A hot-plug power supply is held in its bay by this latch, which must spring out by itself, hold a 100 N pull and release under less than 25 N from a thumb. Measured inward from the right wall's outer face, back from the case's front and up or down from mid-height (mm), the wall is 0.8 thick with slots 9 x 2.8 centred 15 back at ±7.5, a dimple whose top is 1.3 in at 15 back, and seats 6.5 across and 2.4 in for 2.5 mm rivets at 61.5 and 72.5 back. The bay's catch edges lie 10.5 back and want at least 2 mm of reach past the wall; the inward stroke ends on a plate edge 5.7 in and 6.3 back, in a window that reaches 9 above mid-height, and a moulded thumb pad 18.4 high and 18 long starts 8 in front of the case, centred 6.9 in; 200,000 a year.

Spring, hooks and pad carrier are one strip of half-hard 304 stainless, 1 mm thick and 17 high, from a progressive die. There is no pivot or coil spring to assemble.

Behind the hooks the strip steps 1.1 mm inward to its rivet seats. In front it lies on the dimple, which keeps the ramps' starts 0.3 mm inside the wall's face.

The hooks are bent out from both edges and stand 2.2 mm proud. Their front faces are square; their rear ramps, at about 21°, let the bay push them in.

The leaf's root is the front seat's edge, 58.3 back. The stop allows 3.4 mm at 52 mm from the root, and the leaf's outward lean adds 1.3. With the thumb 75 mm out, that takes about 16 N and stresses the root to about 430 MPa, well under the strip's 760. A pull on the shut latch compresses the leaf, which would buckle near 300 N, and presses it onto the dimple.

The leaf is formed with an outward lean of 1.5° from the step, 1 mm at the dimple, so that once riveted it presses there with about 10 N. If it only touched the dimple, without force, an error of 0.3° in the step would take 0.23 mm off the hooks' reach and leave 1.97 mm, short of the 2 mm needed. The program draws the leaf free, as it leaves the die.

The front end cranks inward to a tang of 16 x 14.5 mm, with two 3 mm holes that key the pad.

CAD program (CadQuery, mm):

```python
"""Latch leaf. x runs from the left wall's outer face (the right wall's is at x = W), y back from the case's front, z up from the floor (mid-height is z = MID). The leaf is drawn free, before the dimple presses it inward."""

from math import radians, tan
import cadquery as cq

W = 86.4
H = 38.5
T = 0.8  # sheet
MID = H / 2
LEAF_T, LEAF_H, LEAF_FRONT, LEAF_ROOT, LEAF_END = 1, 17, -7, 54, 77.5
REST_H = 0.5
LEAF_X = W - T - REST_H - LEAF_T / 2
JOG = 1.6
JOG_ANGLE = 20
LEAN = 1.5  # degrees outward from the step, so that the leaf presses on the dimple
RIVETS_Y = (61.5, 72.5)
RIVET_D = 2.5
HOOK_Y, HOOK_LAND, HOOK_OUT, HOOK_PITCH = (11, 19), 1.5, 2.2, LEAF_H - LEAF_T
PAD_X = 79.5
PAD_Y = -8
TANG, TANG_HOLE = (16, 14.5), 3  # length and height inside the pad, holes that key it


def across(y):
    """The x, z plane at y; it faces the front."""
    return cq.Workplane("XZ", origin=(0, y, 0))


def block(x, y, z):
    return cq.Workplane().box(x[1] - x[0], y[1] - y[0], z[1] - z[0], centered=False).translate((x[0], y[0], z[0]))


def strip(plane, points, width, t, r):
    """Bent sheet along a middle line, from the plane along its normal."""
    points = [cq.Vector(*p) for p in points]
    way = (points[1] - points[0]).normalized()
    at = points[0] + cq.Vector(-way.y, way.x) * (t / 2)
    section = plane.moveTo(at.x, at.y)
    for path in (points, points[::-1]):  # out along one side, back along the other
        ways = [(b - a).normalized() for a, b in zip(path, path[1:])]
        aside = [cq.Vector(-way.y, way.x) * (t / 2) for way in ways]
        for n, corner in enumerate(path[1:-1]):
            reach = (r + t / 2) * tan(ways[n].getAngle(ways[n + 1]) / 2)
            start, end = corner - ways[n] * reach + aside[n], corner + ways[n + 1] * reach + aside[n + 1]
            section = section.lineTo(start.x, start.y).tangentArcPoint((end.x, end.y), relative=False)
        at = path[-1] + aside[-1]
        section = section.lineTo(at.x, at.y)
        if path is points:
            at = path[-1] - aside[-1]
            section = section.lineTo(at.x, at.y)
    return section.close().extrude(width)


def make_tang():
    """The end of the leaf that the pad is moulded on; y = 0 is the pad's root."""
    return (
        cq.Workplane("YZ")
        .moveTo(-TANG[0] / 2, 0)
        .rect(*TANG)
        .pushPoints([(-TANG[0] * 2 / 3, k * TANG[1] / 4) for k in (-1, 1)])
        .circle(TANG_HOLE / 2)
        .extrude(LEAF_T / 2, both=True)
        .edges("|X and <Y")
        .fillet(1)
    )


t, low, cross = LEAF_T, MID - LEAF_H / 2, LEAF_FRONT + LEAF_T / 2
jog_start, seat = LEAF_ROOT + 0.5, W - T - JOG - t / 2
jog_end = jog_start + (LEAF_X - seat) / tan(radians(JOG_ANGLE))
# The front is built straight and the seat turned back by the lean; at the end the whole leaf turns, and the seat lies square
step, back = cq.Vector(LEAF_X, jog_start), cq.Vector(tan(radians(LEAN)), 1).normalized()
seat_line = [
    (step + back * (y - jog_start) + cq.Vector(-back.y, back.x) * (LEAF_X - seat)).toTuple() for y in (LEAF_END, jog_end)
]
base = cq.Workplane("XY", origin=(0, 0, low))
leaf = strip(
    base,
    [*seat_line, (LEAF_X, jog_start), (LEAF_X, cross), (PAD_X, cross), (PAD_X, PAD_Y - 0.5)],
    LEAF_H, t, t,
)
leaf = leaf.cut(block((PAD_X - t, PAD_X + t), (PAD_Y - 1, PAD_Y), (0, H)))
leaf = leaf.union(make_tang().translate((PAD_X, PAD_Y, MID)))

for k in (-1, 1):  # hooks: square to the front, ramped to the rear
    z = MID + k * HOOK_PITCH / 2
    root = z - k * (1.5 * t + 0.3)
    leaf = leaf.cut(block((LEAF_X - t, W), (HOOK_Y[0] - t, HOOK_Y[1] + t), sorted((root, MID + k * LEAF_H))))
    leaf = leaf.union(
        strip(across(HOOK_Y[1]), [(LEAF_X, root), (LEAF_X, z), (W + HOOK_OUT, z)], HOOK_Y[1] - HOOK_Y[0], t, t)
    )
ramp = (
    cq.Workplane("XY", origin=(0, 0, low))
    .polyline([(LEAF_X + 1.5 * t, HOOK_Y[1]), (W + HOOK_OUT, HOOK_Y[0] + HOOK_LAND), (W + HOOK_OUT, HOOK_Y[1])])
    .close()
    .extrude(LEAF_H)
)
rivets = (
    cq.Workplane("YZ", origin=(W - T - JOG, 0, MID))
    .pushPoints([(y, 0) for y in RIVETS_Y])
    .circle((RIVET_D + 0.1) / 2)
    .extrude(-t)
)

leaf = leaf.cut(ramp).rotate((LEAF_X, jog_start, 0), (LEAF_X, jog_start, 1), LEAN)
result = leaf.cut(rivets)
```
